A plastic safety cover is pulled off a rice machine by hand many times a week and must find its place again. Four posts hold it. Lengths are from the face of the plastic panel on which each post stands.

- Behind the panel (3 thick, hole 5.5) is a 3 mm steel wall with an M5 clinch nut on its far side. The post also holds the panel down.
- At 66 a magnet 8 across, glued in the cover, must meet the post and hold on to it.
- The magnet lies at the bottom of a round socket 4 deep, 8.15 wide there and 8.6 at its mouth.
- The cover weighs about 0.5 kg; one post may have to carry it all.
- The posts stand in the rice space and are splashed and wiped daily.
- The yearly need is 4,000, four a machine.

The magnet sets the material: it must be stainless for the wet, yet magnetic, which the usual 303 and 304 are not. Grade 430 is both.

I start from hexagon bar, 9.5 mm across flats. The bar's own flats take a spanner, so nothing has to be milled, and its end is a shoulder wide enough to clamp the panel round the 5.5 mm hole. Both ends are turned.

The rear end is an M5 thread on a 9 mm stub, which reaches through panel and wall into the nut. The front 6 mm are turned to 7.8 mm. This tip enters the socket with 0.35 mm to spare at the bottom and more at the mouth, so the cover finds it easily, and its flat end meets the magnet at 66.

If one post carried the whole cover by its thread core alone, that would be 5 N × 66 mm / 6.3 mm³ = 52 MPa, which is safe.

CAD program (build123d, mm):

```python
"""Cover post."""

from build123d import *

WALL = 3
WALL_X = -21
PANEL_FACE = WALL_X + WALL
COVER_POST_TIP = 48
HEX = 12.7


def level(z):
    return Plane.XY.offset(z)


def outline(*points):
    """A polygon; a third number rounds that corner."""
    with BuildSketch() as sketch:
        with BuildLine():
            Polyline([p[:2] for p in points], close=True)
        make_face()
        for p in points:
            if len(p) > 2:
                fillet(sketch.vertices().sort_by_distance((p[0], p[1], 0))[0], p[2])
    return sketch.sketch


def disc(d, at=(0, 0)):
    with BuildSketch() as sketch:
        with Locations(at):
            Circle(d / 2)
    return sketch.sketch


def hexagon(flats):
    with BuildSketch() as sketch:
        RegularPolygon(flats / 2, 6, major_radius=False)
    return sketch.sketch


def prism(plane, sketch, length, mode=Mode.ADD):
    extrude(plane * sketch, length, dir=plane.z_dir, mode=mode)


def turned(*points, mode=Mode.ADD):
    """Revolves (radius, z) points about z; a third number rounds that corner."""
    revolve(Plane.XZ * outline(*points), Axis.Z, mode=mode)


def shaft(steps, grooves=(), chamfer=0.4):
    """Adds a turned shaft: (diameter, from, to) steps along z, and (diameter, from, to) grooves."""
    points = [(0, steps[0][1])]
    for k, (d, z0, z1) in enumerate(steps):
        before, after = steps[k - 1][0] if k else 0, steps[k + 1][0] if k + 1 < len(steps) else 0
        points += [(d / 2 - chamfer, z0), (d / 2, z0 + chamfer)] if d - before > 2 * chamfer else [(d / 2, z0)]
        for g, g0, g1 in grooves:
            points += [(d / 2, g0), (g / 2, g0), (g / 2, g1), (d / 2, g1)] if z0 < g0 < z1 else []
        points += [(d / 2, z1 - chamfer), (d / 2 - chamfer, z1)] if d - after > 2 * chamfer else [(d / 2, z1)]
    turned(*points, (0, steps[-1][2]))


def hex_between(z0, z1, flats=HEX):
    with BuildPart(mode=Mode.PRIVATE) as scrap:
        prism(level(z0), disc(30), z1 - z0)
        prism(level(z0), hexagon(flats), z1 - z0, Mode.SUBTRACT)
    add(scrap.part, mode=Mode.SUBTRACT)


COVER_HEX = 9.525
COVER_POST = [(5, -9, 0), (11.2, 0, COVER_POST_TIP - PANEL_FACE - 6), (7.8, COVER_POST_TIP - PANEL_FACE - 6, COVER_POST_TIP - PANEL_FACE)]

with BuildPart() as part:
    shaft(COVER_POST)
    hex_between(*COVER_POST[1][1:], COVER_HEX)

result = part.part
```
